Two of these rods guide the tool of an air cylinder, so we need 10,000 a year. Dimensions run from the rod's front end, which sits 2 mm deep in a 14 mm pocket in the yoke. An M6 screw through the yoke enters it by 12.4 mm and is tightened to 8 N m.

The rod slides in two oil-filled bronze bushes with 14.00 mm bores, each 20 mm long. With the slide fully out, they lie at 54 to 74 and 112 to 132 mm, and both must still be full. Fully back, the housing's rear face is at 95 mm, with 50 mm free behind it. That rear end is the only place to hold the rod during tightening, and the running surface must not be marked.

Each rod carries 50 N across it, acting 60 mm ahead of its front end. There is cardboard dust about, and nobody will oil the rods.

Dust in a bronze bush scratches a soft rod, so I use stainless steel 420 with a hardened skin. The ends are turned, and the rod is ground centreless and polished to 13.96 mm, which leaves 0.04 mm of play.

The rear bush ends at 132 mm with the slide out, so the rod is 133 mm long, with 0.5 mm chamfers. Fully back it stands 38 mm out of the housing, inside the free 50 mm.

The bending moment peaks in the front bush: 50 N x 124 mm = 6.2 N m, or 23 MPa in the solid section. The M6 hole is drilled 18 mm deep and stays clear of that place. To hold the rod I broach a 6 mm hexagon socket, 5 mm deep, in the rear end. A key then takes the 8 N m and no jaw touches the ground surface. The 6.2 mm hole below the socket leaves room for the broach's chips.

The model, in FreeCAD:

```python
"""Guide rod."""

import FreeCAD as App
import Part
from FreeCAD import Vector
from math import cos, radians, sin, tan

RUN_PLAY = 0.04  # off each rod
LEAD_IN = 0.3
EDGE = 0.2
M5 = 5
M6 = 6
TAP_DRILL = {M5: 4.2, M6: 5}
DRILL_POINT = 140
GUIDE_D = 14
GUIDE_L = 133  # still fills the rear bush at full stroke
GUIDE_KEY, GUIDE_KEY_DEPTH = 6, 5  # hexagon socket in the rear end, which holds the rod as its screw is tightened
GUIDE_KEY_DRILL, GUIDE_KEY_DRILL_DEPTH = 6.2, 8
ROD_CHAMFER = 0.5
ROD_THREAD, ROD_DRILL = 14.5, 18  # depths of the M6 thread and its drill in the front end
X = Vector(1, 0, 0)
Z = Vector(0, 0, 1)


def half_section(*corners):
    """The half section of a round piece about z, from (diameter, z) corners."""
    points = [Vector(d / 2, 0, z) for d, z in corners]
    return Part.Face(Part.makePolygon(points + points[:1]))


def seat(d, depth, lead_in=LEAD_IN, angle=45):
    """The room of a flat-bottomed hole down from z = 0, its mouth chamfered at that angle to the axis."""
    section = half_section((0, 0), (d + 2 * lead_in, 0), (d, -lead_in / tan(radians(angle))), (d, -depth), (0, -depth))
    return section.revolve(Vector(), Z, 360)


def drilled(d, depth):
    """The room of a drilled hole down from z = 0, with the drill's point."""
    half = radians(DRILL_POINT / 2)
    section = half_section((0, 0), (d, 0), (d, -depth), (0, -depth - d / 2 * cos(half) / sin(half)))
    return section.revolve(Vector(), Z, 360)


def tapped(d, thread, depth):
    """The room of a blind tapped hole down from z = 0."""
    return seat(d, thread, EDGE).fuse(drilled(TAP_DRILL[d], depth)).removeSplitter()


rod = Part.makeCylinder((GUIDE_D - RUN_PLAY) / 2, GUIDE_L)
rod = rod.makeChamfer(ROD_CHAMFER, [e for e in rod.Edges if isinstance(e.Curve, Part.Circle)])
rod = rod.cut(tapped(M6, ROD_THREAD, ROD_DRILL).rotated(Vector(), X, 180))

rear = Vector(0, 0, GUIDE_L)
rod = rod.cut(drilled(GUIDE_KEY_DRILL, GUIDE_KEY_DRILL_DEPTH).translated(rear))
rod = rod.cut(seat(GUIDE_KEY_DRILL, 1, ROD_CHAMFER).translated(rear)).removeSplitter()

corner = GUIDE_KEY / 2 / cos(radians(30))
hexagon = Part.makePolygon(
    [Vector(corner * cos(radians(60 * i)), corner * sin(radians(60 * i)), GUIDE_L) for i in range(6)]
    + [Vector(corner, 0, GUIDE_L)]
)
rod = rod.cut(Part.Face(hexagon).extrude(Vector(0, 0, -GUIDE_KEY_DEPTH)))

result = rod.removeSplitter()
Part.show(result)
```
